Design the lower half of a round carrier for one silicon wafer. Heights are from the bench, radii from the axis.

- Wafer: 99.5 to 100.5 mm across, flat 47.3 mm from its centre, polished face down at 7.2 mm. Touch only its outer 3 mm. Tweezers must get under the flat. A spider spring presses it with 4.6 N.
- Lid, closing anticlockwise: skirt edge at 9 mm, landing face at 12.4 mm, bore R54.5. Six left-hand thread starts, lead 36 mm, crest R53.6, upper flank 5°. Noses are 0.45 mm thick, with a 0.35 mm deep notch 5° behind each.
- Lid below in a stack: recess R50, 1 mm deep, floor bulging 0.15 mm.

Loads: 4 N·m by hand, 100 N from the lid, and a 50 N thumb underneath that mustn't reach the wafer. Stay within R56. It is washed in isopropanol. Make 100,000 a year cheaply, without side slides.

The wafer may be touched only at its edge, so it sits on a 4° cone that starts at R48.2, in a pocket of R50.75. Inside the cone the floor drops 2 to 3 mm, which clears the face and lets tweezers under the flat.

Polypropylene, injection moulded, stands the solvent and is cheap at this volume. Six ramps outside the neck take the thread over 20°, with end walls 1.5° further on. They face down on the parting plane, and the two 16 mm grips lie between them, so the mould needs no slides. Two beads reach 0.3 mm past the thread's crest and click into its notches. 

Eight ribs, 1.2 mm thick, stiffen the 1.8 mm floor against a thumb; that is to be tested. They stop 0.3 mm above the bench, clear of the bulging lid below. The foot, R48.5, nests in that lid's recess, and the grips start at 1.2 mm to pass over its ring.

The model, in CadQuery:

```python
"""Base."""

from math import cos, radians, sin, sqrt, tan
import cadquery as cq

WAFER_R = 50
WAFER_T = 0.525
WAFER_EDGE = 0.25  # radius of the ground edge
WALL = 1.4
DRAFT = 1  # the neck and ramps are shallow, shrink away from their steel and go without
BLEND = 0.4
TOOTH_DEPTH = 0.5
DIMPLE_D = 6  # sinks the scar of a centre gate
DIMPLE_DEPTH = 0.4
LID_R = 56
TEETH = 240
BORE_R = 54.5
CEILING = 3.4  # the land on which the base's rim shuts
PLATE_T = 2  # of the lid's top, so that a firm thumb doesn't push the spider spring's hub onto the wafer
RECESS_Z = 4.9
STARTS = 6
LEAD = 36
LOCK_TURN = 20  # draws the lid down 2 mm, so the thread picks up while the lid still floats on the spider
THREAD_DEPTH = 0.9
NOSE = 0.45  # thickness at which thread and ramps begin
FLANK = 5  # bearing side: nearly square, so that overtightening doesn't spread the skirt
PLAY = 0.25  # a side
OVERTURN = 1.5  # degrees from locked to the ramps' end walls, for the mouldings' scatter
END_ARC = 2  # of an end wall
DETENTS = 2  # beads on the base, which click into a notch in the thread's crest
DETENT_ANGLE = 16  # from a ramp's nose
DETENT_R = 6
DETENT_BITE = 0.3  # past the crest
SPIDER_H = 5.7
SQUEEZE = 1.5  # the spider is this much higher than its room in the loaded carrier
LID_Z = 9  # finger room under the skirt
POCKET_R = 50.75  # for SEMI M1 wafers of 99.5 to 100.5 mm
POCKET_H = 1
CONE = 4  # of the seat
SEAT_R = 48  # inside this the floor drops away, so that tweezers get under the wafer's flat
DROP = 2
DISH = 1  # further fall of the floor to its middle
FLOOR_T = 1.8  # with the ribs, a firm thumb doesn't push it onto the polished face
FOOT_R = 48.5
FOOT_TEETH = 120
FOOT_WALL = 1  # under the teeth
GRIP_W = 16  # two serrated finger grips, flush with the lid
GRIP_Z = 1.2  # in a stack, they clear the ring of the lid below
GRIP_ANGLE = 168  # between two ramps
RIBS = 8
RIB_T = 1.2
RIB_Z = 0.3  # in a stack, the ribs clear the bulge of the loaded lid below
SLOPE = tan(radians(DRAFT))
RISE = LEAD / 360  # of the lid, for a degree
CREST_R = BORE_R - THREAD_DEPTH
NECK_R = CREST_R - PLAY
RAMP_R = BORE_R - PLAY
BASE_H = LID_Z + CEILING
RAMP_TOP = LID_Z + LOCK_TURN * RISE + 2 * NOSE
PILOT = BASE_H - RAMP_TOP  # the chamfered rim stands this far above the ramps, and leads the lid on
GRIP_TOP = LID_Z - PLAY
PLATE_Z = RECESS_Z - PLATE_T
SEAT_Z = LID_Z + PLATE_Z - (SPIDER_H - SQUEEZE) - WAFER_T  # the polished face of the loaded wafer
DISH_R = SEAT_R - DROP / 2
DISH_Z = SEAT_Z - DROP


def polar(radius, angle):
    return radius * cos(radians(angle)), radius * sin(radians(angle))


def seat(radius):
    """Height of the base's cone, which meets the wafer where its edge is rounded."""
    return SEAT_Z + (radius - WAFER_R + WAFER_EDGE) * tan(radians(CONE))


def serrated(radius, teeth, z0, z1):
    """A disc with straight teeth, drafted from this radius at z0."""
    outlines = []
    for z in (z0, z1):
        taper = 1 - SLOPE * abs(z - z0) / radius
        points = [polar(taper * (radius - TOOTH_DEPTH * (k % 2)), 180 * k / teeth) for k in range(2 * teeth)]
        outlines.append(cq.Wire.makePolygon([cq.Vector(x, y, z) for x, y in points], close=True))
    return cq.Workplane(obj=cq.Solid.makeLoft(outlines, True))


def turned(points, blend, low, high):
    """A turned solid from points (radius, height), with the profile's corners between two heights rounded."""
    outline = cq.Wire.makePolygon([cq.Vector(r, 0, z) for r, z in points], close=True)
    corners = [v for v in outline.Vertices() if low < v.Center().z < high]
    return cq.Workplane("XZ").add(outline.fillet2D(blend, corners)).toPending().revolve()


def dimple(z):
    """A shallow cone round a centre gate, to be sunk into a top face at z."""
    return cq.Workplane(obj=cq.Solid.makeCone(DIMPLE_D / 4, DIMPLE_D / 2, DIMPLE_DEPTH, cq.Vector(0, 0, z - DIMPLE_DEPTH)))


def flank(radius, angle):
    """Height of the lock's bearing flank over the skirt's edge, at this angle from a ramp's nose."""
    return NOSE + (LOCK_TURN - angle) * RISE + (radius - CREST_R) * tan(radians(FLANK))


def ramp():
    """A wedge on the base's neck, flank down, with the end wall that stops the thread's nose."""
    root, end = NECK_R - BLEND, LOCK_TURN + OVERTURN
    sections = []
    for k in range(5):
        angle = end * k / 4
        points = [(root, LID_Z + flank(root, angle)), (RAMP_R, LID_Z + flank(RAMP_R, angle)), (RAMP_R, RAMP_TOP), (root, RAMP_TOP)]
        sections.append(cq.Wire.makePolygon([cq.Vector(*polar(r, angle), z) for r, z in points], close=True))
    wall = (
        cq.Workplane("XZ")
        .polyline([(root, LID_Z), (RAMP_R, LID_Z), (RAMP_R, RAMP_TOP), (root, RAMP_TOP)])
        .close()
        .revolve(END_ARC, (0, 0, 0), (0, 1, 0))
        .rotate((0, 0, 0), (0, 0, 1), end)
    )
    return cq.Workplane(obj=cq.Solid.makeLoft(sections)).union(wall)


def grip():
    """A serrated finger grip, hollow from below."""
    top = GRIP_W / 2
    bottom = top - SLOPE * (GRIP_TOP - GRIP_Z)
    block = (
        cq.Workplane("YZ", origin=(FOOT_R - FOOT_WALL, 0, 0))
        .polyline([(-bottom, GRIP_Z), (bottom, GRIP_Z), (top, GRIP_TOP), (-top, GRIP_TOP)])
        .close()
        .extrude(LID_R)
    )
    r, y = LID_R - TOOTH_DEPTH - FOOT_WALL, GRIP_W / 2 - WALL
    x = sqrt(r**2 - y**2)
    hollow = (
        cq.Sketch()
        .segment((0, -y), (x, -y))
        .arc((x, -y), (r, 0), (x, y))
        .segment((x, y), (0, y))
        .close()
        .assemble()
        .vertices(">X")
        .fillet(BLEND)
    )
    return (
        serrated(LID_R, TEETH, GRIP_TOP, GRIP_Z)
        .intersect(block)
        .cut(cq.Workplane("XY", origin=(0, 0, GRIP_Z)).placeSketch(hollow).extrude(GRIP_TOP - WALL - GRIP_Z, taper=DRAFT))
    )


foot_bore, belly_r, mouth_r = FOOT_R - TOOTH_DEPTH - FOOT_WALL, POCKET_R + WALL, NECK_R - WALL
knee = SEAT_Z + POCKET_H
shoulder = knee + mouth_r - POCKET_R  # top of the 45 degree lead-in
under = DISH_Z - FLOOR_T

# Serrated foot, which nests in the lid of the carrier below, and the grips by which it is held on the bench
base = serrated(FOOT_R, FOOT_TEETH, DISH_Z, 0)
for k in range(2):
    base = base.union(grip().rotate((0, 0, 0), (0, 0, 1), GRIP_ANGLE + 180 * k))

# Bowl, outside
bowl = turned(
    [(0, under), (DISH_R + FOOT_WALL / 2, under), (SEAT_R + WALL, seat(SEAT_R) - WALL), (belly_r - SLOPE * WALL, seat(belly_r) - WALL),
     (belly_r, knee - WALL / 2), (NECK_R, shoulder - WALL / 2), (NECK_R, RAMP_TOP), (NECK_R - PILOT, BASE_H), (0, BASE_H)],
    2 * BLEND, DISH_Z, knee,
)
base = base.union(bowl)

# Hollow of the foot
hollow = turned(
    [(0, 0), (foot_bore + SLOPE * under, 0), (foot_bore, under), (0, under - DISH)],
    BLEND, under - DISH / 2, DISH_Z,
)
base = base.cut(hollow)

# Radial ribs, with the gate's dimple where they meet
rib_top = DISH_Z - DISH
rib_edge = RIB_T / 2 - (rib_top - RIB_Z) * tan(radians(DRAFT / 2))
rib = (
    cq.Workplane("XZ")
    .polyline([(-rib_edge, RIB_Z), (rib_edge, RIB_Z), (RIB_T / 2, rib_top), (-RIB_T / 2, rib_top)])
    .close()
    .extrude(foot_bore + BLEND, both=True)
)
for k in range(RIBS // 2):
    base = base.union(rib.rotate((0, 0, 0), (0, 0, 1), 360 * k / RIBS))
base = base.cut(dimple(-RIB_Z).rotate((0, 0, 0), (1, 0, 0), 180))

# Bowl, inside: dished floor, conical seat, pocket and lead-in
room = turned(
    [(0, DISH_Z - DISH), (DISH_R, DISH_Z), (SEAT_R, seat(SEAT_R)), (POCKET_R, seat(POCKET_R)), (POCKET_R + SLOPE * POCKET_H, knee),
     (mouth_r, shoulder), (mouth_r + SLOPE * (BASE_H - shoulder), BASE_H), (0, BASE_H)],
    BLEND, DISH_Z - DISH / 2, RAMP_TOP,
)
base = base.cut(room)
for k in range(STARTS):
    base = base.union(ramp().rotate((0, 0, 0), (0, 0, 1), 360 * k / STARTS))

# Detents, under two of the ramps
detents = (
    cq.Workplane("XY", origin=(0, 0, LID_Z))
    .polarArray(CREST_R + DETENT_BITE - DETENT_R, DETENT_ANGLE, 360, DETENTS)
    .circle(DETENT_R)
    .extrude(RAMP_TOP - LID_Z)
    .cut(cq.Workplane("XY", origin=(0, 0, LID_Z)).circle(NECK_R - BLEND).extrude(RAMP_TOP - LID_Z))
)
base = base.union(detents)

result = base
```
